Each track of a 150 kg robot has a gearbox inside the hull and a sprocket outside. This shaft joins them and carries the track's pull, so that the gearbox doesn't.

Positions are from the hull side's outer face, outward positive:

- Gearbox: hollow shaft, 25 mm bore, from −122 to −32, keyway for an 8 x 7 key.
- Two 6206 bearings (30 mm bore), at −29 to −13 and 16 to 32.
- Sprocket hub: 30 mm bore, from 32 to 110.5, keyway for an 8 x 7 key. It must sit without end play and come off outward.
- Torque: 60 N m rated, 120 N m peak, reversing.
- Belt pull: up to 1.55 kN across the shaft at 83.
- Mud and water outside the outer bearing.
- 200 shafts a year.

The outer bearing's centre is at 24, so the belt pull acts on a 59 mm overhang: 1,550 × 0.059 = 91 N m. In a 30 mm shaft that gives 34 MPa of bending and, at 120 N m, 23 MPa of shear. The 25 mm end carries torque only, 39 MPa before the keyway's notch effect. I choose 42CrMo4 to leave room for that notch and for shocks from the track.

The shaft is turned, 209.5 mm long. A 36 mm collar between the bearings locates both inner rings. Each end has a milled keyway, 40 mm long and 4 mm deep.

The outer end stops at 109.5, 1 mm short of the hub, and has an M10 thread 22 mm deep. A screw and washer there clamp hub and bearing ring against the collar, with no end play, and release the hub outward.

The part in CadQuery (millimetres):

```python
"""Drive shaft."""

import cadquery as cq

PITCH = {3: 0.5, 4: 0.7, 5: 0.8, 6: 1, 8: 1.25, 10: 1.5, 12: 1.75}  # ISO 261 coarse
KEY_W = 8
KEY_H = 7
KEY_SEAT = 4
HULL_Y = 232
TRACK_Y = 315
FRAME_GAP, FRAME_T = 45, 5
FRAME_HALF = FRAME_GAP / 2 + FRAME_T
STANDOFF_L = TRACK_Y - FRAME_HALF - HULL_Y
SHAFT_D, SHAFT_IN_D, SHAFT_KEYS_Z, SHAFT_KEY_L = 30, 25, (-70, 82), 40
SHAFT_BEARINGS_Z = (-29, 16)
SPROCKET_IN = STANDOFF_L
SPROCKET_OUT = SPROCKET_IN + 2 * FRAME_HALF


def drilled(d, depth, point=0.18):
    """A blind hole with the drill's point, going down from z = 0."""
    return (
        cq.Workplane("XZ")
        .polyline([(0, 0), (d / 2, 0), (d / 2, -depth), (0, -depth - point * d)])
        .close()
        .revolve(360, (0, 0), (0, 1))
    )


def tapped(d, depth):
    """A blind thread in a hole that is drilled two pitches deeper."""
    core = round(d - PITCH[d], 1)
    thread = cq.Workplane("XY").circle(d / 2).extrude(-depth)
    return drilled(core, depth + 2 * (d - core)).union(thread)


def key_seat(d, z):
    """The floor of a keyway in a shaft, with X along the shaft."""
    return cq.Workplane(cq.Plane(origin=(d / 2 - KEY_SEAT, 0, z), xDir=(0, 0, 1), normal=(1, 0, 0)))


inner, outer = SHAFT_BEARINGS_Z
end, seat = SPROCKET_OUT - 1, SHAFT_D + 0.01
r_in, r_seat, r_out = (SHAFT_IN_D - 0.02) / 2, seat / 2, (SHAFT_D - 0.02) / 2

shaft = (
    cq.Workplane("XZ")
    .polyline([
        (0, -100), (r_in - 1, -100), (r_in, -99),
        (r_in, inner - 1), (r_seat - 0.8, inner - 1), (r_seat, inner - 0.2),
        (r_seat, inner + 16), (18, inner + 16), (18, outer), (r_seat, outer),
        (r_seat, outer + 16), (r_out, outer + 16),
        (r_out, end - 1), (r_out - 1, end), (0, end),
    ])
    .close()
    .revolve(360, (0, 0), (0, 1))
)

for d, z in zip((SHAFT_IN_D, SHAFT_D), SHAFT_KEYS_Z):
    shaft = shaft.cut(key_seat(d, z).slot2D(SHAFT_KEY_L, KEY_W).extrude(KEY_H))

shaft = shaft.cut(tapped(10, 22).translate((0, 0, end)))

result = shaft
```
